This is the body-side half of a toy robot's left upper arm, which joins the shoulder to a hinged elbow. From the arm's seam plane and the shoulder axis: a hub shank, 8.8 mm square here, passes through on the axis, and the shoulder guard's face lies 5 mm inward. The outer half has a 5.4 mm screw post 1 mm forward and 33 mm down, its tip 1 mm past the seam; the 2.6 mm screw's head is on this side. The elbow axis is 3 mm forward and 60 mm down. The forearm's pivot there is 8.4 mm thick, its cheek lies 13.2 mm inward, and a lug on the cheek, 2.4 mm wide with round ends whose centres lie 30 degrees apart at 8.6 mm radius, reaches in to 10.3 mm and must stop after 90 degrees. A leaf spring, 27 by 4.8 by 1.4 mm, lies across the seam with its back 6.55 mm above the elbow axis and needs a 24 mm free span at 8 N. The shoulder holds 0.15 N m.

Every interface here runs sideways: hub, pivot, lug and screw. A half shell moulded in ABS and opened sideways forms them all without slides. Walls are 1.6 mm.

The neck's face stands 4.8 mm from the seam, 0.2 mm clear of the guard. Its 8.9 mm square window leaves about 0.1 mm of play across the shank, so the arm follows the hub's clicks.

At the elbow the wall is thickened to 2.9 mm, from 9.7 to 12.6 mm, because it carries both bearing and stop. The bore is 8.75 mm. A curved slot 2.8 mm wide lets the lug travel 90 degrees and stops it on its ends. The outer face stays 0.6 mm off the forearm's cheek.

Two blocks, 24 mm apart, back the spring's ends, and a slot 2.55 mm deep takes its half width. An 8.2 mm well hides the screw head on the body's side. Scored lines 0.4 mm deep dress the painted outside.

CAD program (build123d, mm):

```python
"""Left upper arm inner.

x = 0 is the seam and the body lies toward -x; the robot faces -y. Heights count from the floor under the standing robot,
so the shoulder axis is at y = 0, z = 273.
"""

import math
from functools import cache
from build123d import *

WALL = 1.6
DRAFT = 1.5
BOSS_DRAFT = 0.6
PLAY = 0.2  # between moulded pieces
SCORE, SCORE_DEPTH = 0.7, 0.4  # panel lines
PILOT, CLEAR = 2.1, 2.9
POST_D, WELL_D, WELL_BORE = 5.4, 8.2, 5.4
SPIGOT = 1.0  # a post's tip enters its well by this
SEAT = SPIGOT + WALL  # from the joint to the screw head
PEG_D = 2.4
SIDES = (1, -1)  # left and right
SHOULDER_Z = 273
ELBOW_Y, ELBOW_Z = -3, 213
ELBOW_BEND = 90
BICEPS = [(235, -16, 14, 13.6, 0.1), (240, -17.5, 16.5, 16.3, 0.1), (245, -18, 17.5, 17.4, 0.1), (248.7, -17, 17, 16.6, 0.1)]
BAND = [(219, -15.5, 11.5, 11.5, 0.15), (223, -16.3, 12.5, 12.9, 0.15), (241, -14.8, 13.2, 12.9, 0.15)]
BALL = [(17.5, 0), (16.4, 5.5), (13.3, 10.2), (9.5, 12.6)]
BICEPS_SLIM = 2.2  # the outer half is flatter by this
BICEPS_FLUTES, BALL_LINES = (-13.5, -6, 6, 10.5), (160, 178, 20)  # y, and angles about the elbow
BAND_LINE_Z = 226.5
HUB_SQUARE = 9
NOTCH = 0.4  # depth of a detent notch
LEAF_L, LEAF_SPAN, LEAF_T, LEAF_W, LEAF_NOSE, LEAF_PRELOAD = 27, 24, 1.4, 4.8, 3.2, 0.35  # 8 N between notches: a shoulder holds 0.15 N m, an elbow 0.06
ARM_SCREW = (-1, 240)
ARM_NECK, NECK_OUT, NECK_IN = [(-8.5, 243), (8.5, 243), (8.5, 279.8), (-8.5, 279.8)], 6, 4.8
ELBOW_STOP_R = 8.6
ELBOW_STOP_ARC = 30
ELBOW_PAD = BALL[-1][1] - 2.9  # inner face of the thick wall round the elbow's bearing
ELBOW = (ELBOW_Y, ELBOW_Z)
ELBOW_LEAF_Z = ELBOW_Z + WELL_D / 2 - NOTCH - LEAF_PRELOAD + LEAF_NOSE
OUTER, INNER = (Plane.YZ, 1), (Plane.YZ, -1)
FAR = 60


def tan(angle):
    return math.tan(math.radians(angle))


def polar(radius, angle, about=(0, 0)):
    return about[0] + radius * math.cos(math.radians(angle)), about[1] + radius * math.sin(math.radians(angle))


def spot(half, u, v, h):
    return half[0].from_local_coords((u, v, half[1] * h))


def pull(half):
    return half[0].z_dir * half[1]


def box(u0, u1, v0, v1):
    return [(u0, v0), (u1, v0), (u1, v1), (u0, v1)]


def around(at, wide, high):
    return box(at[0] - wide / 2, at[0] + wide / 2, at[1] - high / 2, at[1] + high / 2)


def shrunk(outline, by):
    """The outline with every side moved inward."""
    turn = math.copysign(1, sum(a[0] * b[1] - b[0] * a[1] for a, b in zip(outline, outline[1:] + outline[:1])))
    points, moved = [Vector(p) for p in outline], []
    for a, b, c in zip(points[-1:] + points, points, points[1:] + points[:1]):
        m, n = (Vector(-d.Y, d.X).normalized() * turn for d in (b - a, c - b))
        moved.append(tuple(b + (m + n) * (by / (1 + m.dot(n))))[:2])
    return moved


def loop(half, outline, h, r=0):
    """The outline as a wire at height h, its corners rounded by r."""
    points = [spot(half, u, v, h) for u, v in outline]
    if r <= 0:
        return Wire.make_polygon(points)
    corners = []
    for a, b, c in zip(points[-1:] + points, points, points[1:] + points[:1]):
        p, q = (a - b).normalized(), (c - b).normalized()
        angle = math.acos(p.dot(q)) / 2
        corners.append((b + p * (r / math.tan(angle)), b + (p + q).normalized() * (r / math.sin(angle) - r), b + q * (r / math.tan(angle))))
    return Wire([e for c, d in zip(corners, corners[1:] + corners[:1]) for e in (Edge.make_three_point_arc(*c), Edge.make_line(c[2], d[0]))])


def ruled(loops):
    """A loft with straight flanks, whose flat faces are true planes."""
    faces = Solid.make_loft(loops, True).faces()
    return Solid(Shell([Face(f.outer_wire()) if f.geom_type == GeomType.BSPLINE and f.is_planar else f for f in faces]))


def stack(half, outline, levels, r=0):
    """A ruled body through the outline at levels of (height, how far it is drawn in)."""
    return ruled([loop(half, shrunk(outline, by), h, r and max(r - by, 0.3)) for h, by in levels])


def prism(half, outline, h0, h1, draft=DRAFT, r=0):
    """Has its size at h0, and narrows toward h1."""
    return stack(half, outline, [(h0, 0), (h1, abs(h1 - h0) * tan(draft))], r)


def block(half, outline, top, bevel, inset=0, r=0, draft=DRAFT):
    """A drafted lump with a bevelled top that stands on the parting plane; with inset, the room inside it."""
    bevel, top, foot = max(bevel - 0.6 * inset, 0.3), top - inset, -2 - abs(inset) / 2
    return stack(half, outline, [(h, inset + h * tan(draft) + by) for h, by in ((foot, 0), (top - bevel, 0), (top, bevel))], r)


def turned(half, at, profile, curve=()):
    """Revolved about the pull through a profile of (radius, height) that starts and ends on the axis; curve: the first and last point of a smooth stretch."""
    points = [spot(half, at[0] + r, at[1], h) for r, h in profile]
    return Solid.revolve(Face(chain(points, curve)), 360, Axis(spot(half, *at, 0), pull(half)))


def chain(points, curve=()):
    if not curve:
        return Wire.make_polygon(points)
    rest = points[curve[1]:] + points[:curve[0] + 1]
    return Wire([Edge.make_spline(points[curve[0]:curve[1] + 1]), *(Edge.make_line(a, b) for a, b in zip(rest, rest[1:]))])


def peg(half, at, d, h0, h1, draft=BOSS_DRAFT):
    """A round pin of diameter d at h0 that narrows toward h1; a negative draft widens it."""
    return turned(half, at, [(0, h0), (d / 2, h0), (d / 2 - abs(h1 - h0) * tan(draft), h1), (0, h1)])


def dome(half, at, profile, inset=0):
    """A crowned disc through (radius, height) with a flat top."""
    inner = moved_in(profile, inset)
    top = profile[-1][1] - inset
    inner[0], inner[-1] = (profile[0][0] - inset, 0), (inner[-1][0], top)
    foot = -2.3 - abs(inset) / 2
    return turned(half, at, [(0, foot), (inner[0][0] + 0.1, foot), (inner[0][0], -0.4), *inner[1:], (0, top)], (2, len(inner) + 1))


def moved_in(profile, by):
    """An open profile, offset toward its axis."""
    points = [Vector(p) for p in profile]
    ways = [(b - a).normalized() for a, b in zip(points[:1] + points, points[1:] + points[-1:])]
    return [(p.X - w.Y * by, p.Y + w.X * by) for p, w in zip(points, ways)]


def flowing(rows, step=0.2):
    """Many close rows, on curves that pass through the given ones and never overshoot them."""
    spans = [math.hypot(b[0] - a[0], max(abs(q - p) for p, q in zip(a[1:4], b[1:4]))) for a, b in zip(rows, rows[1:])]
    rates = [[(q - p) / s for p, q in zip(a, b)] for a, b, s in zip(rows, rows[1:], spans)]
    slopes = [rates[0], *([2 * p * q / (p + q) if p * q > 0 else 0 for p, q in zip(a, b)] for a, b in zip(rates, rates[1:])), rates[-1]]
    fine = []
    for k, s in enumerate(spans):
        for t in (i / round(s / step) for i in range(round(s / step))):
            fine.append([(1 + 2 * t) * (1 - t) ** 2 * a + t * (1 - t) ** 2 * s * p + t * t * (3 - 2 * t) * b + t * t * (t - 1) * s * q
                         for a, b, p, q in zip(rows[k], rows[k + 1], slopes[k], slopes[k + 1])])
    return fine + [list(rows[-1])]


def hull(half, rows, inset=0, sections=14):
    """A smooth half body along v through rows of (v, u0, u1, height, fullness), drafted all round; with inset, the room inside it."""
    fine, laid, way = flowing(rows), [], math.copysign(1, inset)
    low, high = rows[0][0], rows[-1][0]
    for row in fine:
        if inset > 0 and not low + inset <= row[0] <= high - inset:
            continue
        near = [(r, way * math.sqrt(inset ** 2 - (r[0] - row[0]) ** 2)) for r in fine if abs(r[0] - row[0]) <= abs(inset)]
        u0, u1, top = (sign * way * min(way * (sign * r[i] - w) for r, w in near) for i, sign in ((1, -1), (2, 1), (3, 1)))
        if not inset or (u1 - u0 > 2.5 and top > 1):
            laid.append((row[0] if inset >= 0 else row[0] - inset * (2 * (row[0] - low) / (high - low) - 1), u0, u1, top, row[4]))
    foot, arches = -1.5 - abs(inset) / 2, []
    for k in range(sections):
        v, u0, u1, top, full = laid[round(k * (len(laid) - 1) / (sections - 1))]
        mid, wide, tilt = (u0 + u1) / 2, (u1 - u0) / 2, tan(DRAFT) * (1 - 2 * k / (sections - 1))
        shoulder = [(1, foot), (1, (0.36 + 0.48 * full) * top), (0.54 + 0.42 * full, top)]
        poles = [(-a, h) for a, h in shoulder] + [(0, top)] + shoulder[::-1]
        poles = [spot(half, mid + a * (wide - h * tan(DRAFT)), v + h * tilt, h) for a, h in poles]
        arches.append(Wire([Edge.make_bspline(poles, [0, 0, 0, 0, 1, 2, 3, 4, 4, 4, 4], 3)]))
    skin = Shell.make_loft(arches).face()
    *rims, first, last = skin.edges().sort_by(lambda e: (e @ 0.5).dot(pull(half)))
    chords = [Edge.make_line(e @ 0, e @ 1) for e in (first, last)]
    return Solid(Shell([skin, Face(Wire([*rims, *chords])), Face(Wire([first, chords[0]])), Face(Wire([last, chords[1]]))]))


def height(half, body, at):
    """How far the body's surface stands over a point of the parting plane."""
    start = spot(half, *at, 0)
    return max((p - start).dot(pull(half)) for p, _ in body.find_intersection_points(Axis(start, pull(half))))


def stroke(line, wide):
    """The outline of an open polyline drawn with a width."""
    points = [Vector(p) for p in line]
    normals = [Vector(a.Y - b.Y, b.X - a.X).normalized() for a, b in zip(points, points[1:])]
    sides = [(m + n) * (wide / 2 / (1 + m.dot(n))) for m, n in zip(normals[:1] + normals, normals + normals[-1:])]
    return [tuple(p + s)[:2] for p, s in zip(points, sides)] + [tuple(p - s)[:2] for p, s in zip(points, sides)][::-1]


def scores(half, floor, lines, wide=SCORE, low=-1):
    """Cutters for panel lines, which go down to the floor body."""
    cutters = [prism(half, stroke(line, wide), low, FAR, -0.3) for line in lines]
    return [s for c in cutters for s in c.cut(*floor).solids()]


def under(half):
    """All that lies on the other side of the parting plane."""
    return prism(half, box(-400, 400, -400, 400), -120, 0, 0)


def cut_all(bodies, cutters):
    """The union of the bodies, less the cutters."""
    whole = bodies[0].fuse(*bodies[1:]) if len(bodies) > 1 else bodies[0]
    return (whole.cut(*cutters) if cutters else whole).solids()


def drill(half, at, d, h0, h1):
    return peg(half, at, d, h0, h1, 0)


def boss(half, at, d, tip=0):
    """A round boss that rises from its tip to the wall."""
    return peg(half, at, d, tip, FAR, -BOSS_DRAFT)


def rib(half, outline, tip):
    return prism(half, outline, tip, FAR, -BOSS_DRAFT)


def post(half, at, joint=0):
    """The boss that a screw cuts its thread in; its tip centres the well of the other half."""
    return boss(half, at, POST_D, joint - SPIGOT)


def pilot(half, at, tip, end):
    return turned(half, at, [(0, tip - 0.1), (PILOT / 2 + 0.4, tip - 0.1), (PILOT / 2 + 0.04, tip + 0.3),
                             (PILOT / 2 + 0.04 - (end - tip) * tan(BOSS_DRAFT), end), (0, end)])


def well(half, at, joint=0):
    """The boss that a screw's head sinks into."""
    return boss(half, at, WELL_D, joint)


def well_bore(half, at, joint=0):
    socket, bore = POST_D / 2 + 0.08, WELL_BORE / 2
    levels = [(0, -0.1), (socket + 0.15, -0.1), (socket, SPIGOT), (CLEAR / 2, SPIGOT), (CLEAR / 2, SEAT), (bore, SEAT),
              (bore + FAR * tan(BOSS_DRAFT), FAR), (0, FAR)]
    return turned(half, at, [(r, h + joint) for r, h in levels])


def fixings(half, skin, screws, posts):
    """Bosses and their holes at each screw: posts in one half, wells in the other."""
    if not posts:
        return [well(half, at) for at in screws], [well_bore(half, at) for at in screws]
    ends = [min(23, *(height(half, skin, polar(1, a, at)) - WALL for a in (0, 120, 240))) for at in screws]
    return [post(half, at) for at in screws], [pilot(half, at, -SPIGOT, end - 0.3) for at, end in zip(screws, ends)]


def hollow(half, room, bosses=()):
    """What a half shell's core takes away: its room and all beyond the parting, but for the bosses."""
    return cut_all([*room, under(half)], bosses)


def upper_arm_form(half, inset=0):
    neck, slim = (NECK_OUT, BICEPS_SLIM) if half is OUTER else (NECK_IN, 0)
    biceps, band = ([(*r[:3], r[3] - share * slim, r[4]) for r in rows] for rows, share in ((BICEPS, 1), (BAND, 0.4)))
    return [block(half, ARM_NECK, neck, 0.5, inset), hull(half, biceps, inset, 8), hull(half, band, inset, 8), dome(half, ELBOW, BALL, inset)]


def curved_bar(half, about, middle_angle, arc, wide, h0, h1):
    """Lies on the circle of the elbow's stop, with round ends."""
    path = Edge.make_three_point_arc(*(spot(half, *polar(ELBOW_STOP_R, middle_angle + a * arc / 2, about), h0) for a in (-1, 0, 1)))
    return Solid.extrude(Face(Wire([path]).offset_2d(wide / 2)), pull(half) * (h1 - h0))


def upper_arm_windows(half):
    """For the hub's shank, the elbow's pivot and the lug that ends the elbow's range."""
    neck, sweep = NECK_OUT if half is OUTER else NECK_IN, ELBOW_BEND + ELBOW_STOP_ARC - 2 * math.degrees(PLAY / ELBOW_STOP_R)
    return [prism(half, around((0, SHOULDER_Z), HUB_SQUARE - 0.1, HUB_SQUARE - 0.1), neck - 2.2, neck + 1, 0),
            drill(half, ELBOW, WELL_D + 0.55, ELBOW_PAD - 0.5, 14), curved_bar(half, ELBOW, -90, sweep, PEG_D + 2 * PLAY, ELBOW_PAD - 0.5, 14)]


@cache
def upper_arm_half(half):
    with BuildPart() as arm:
        add(upper_arm_form(half))
        bosses, holes = fixings(half, arm.part, [ARM_SCREW], half is OUTER)
        floor = upper_arm_form(half, SCORE_DEPTH)[1:]
        flutes = [[(y - 0.3, BICEPS[0][0] + 1), (1.2 * y, BICEPS[-1][0] - 1.1)] for y in BICEPS_FLUTES]
        rings = [[polar(r, a, ELBOW) for r in (12.5, 19)] for a in BALL_LINES]
        add(scores(half, floor, [*flutes, *rings, [(-20, BAND_LINE_Z), (20, BAND_LINE_Z)]]), mode=Mode.SUBTRACT)
        bosses += [rib(half, around((ELBOW_Y + side * (LEAF_SPAN / 2 + 3), ELBOW_LEAF_Z - 0.75), 6, 3.9), 0) for side in SIDES]  # leaf seats
        bosses.append(boss(half, ELBOW, 26, ELBOW_PAD))
        add(hollow(half, upper_arm_form(half, WALL), bosses), mode=Mode.SUBTRACT)
        holes.append(prism(half, box(ELBOW_Y - LEAF_L / 2 - 0.15, ELBOW_Y + LEAF_L / 2 + 0.15, ELBOW_LEAF_Z - LEAF_T - 0.1, ELBOW_LEAF_Z), -1,
                           LEAF_W / 2 + 0.15, 0))
        add(holes + upper_arm_windows(half), mode=Mode.SUBTRACT)
    return arm.part


result = upper_arm_half(INNER)
```
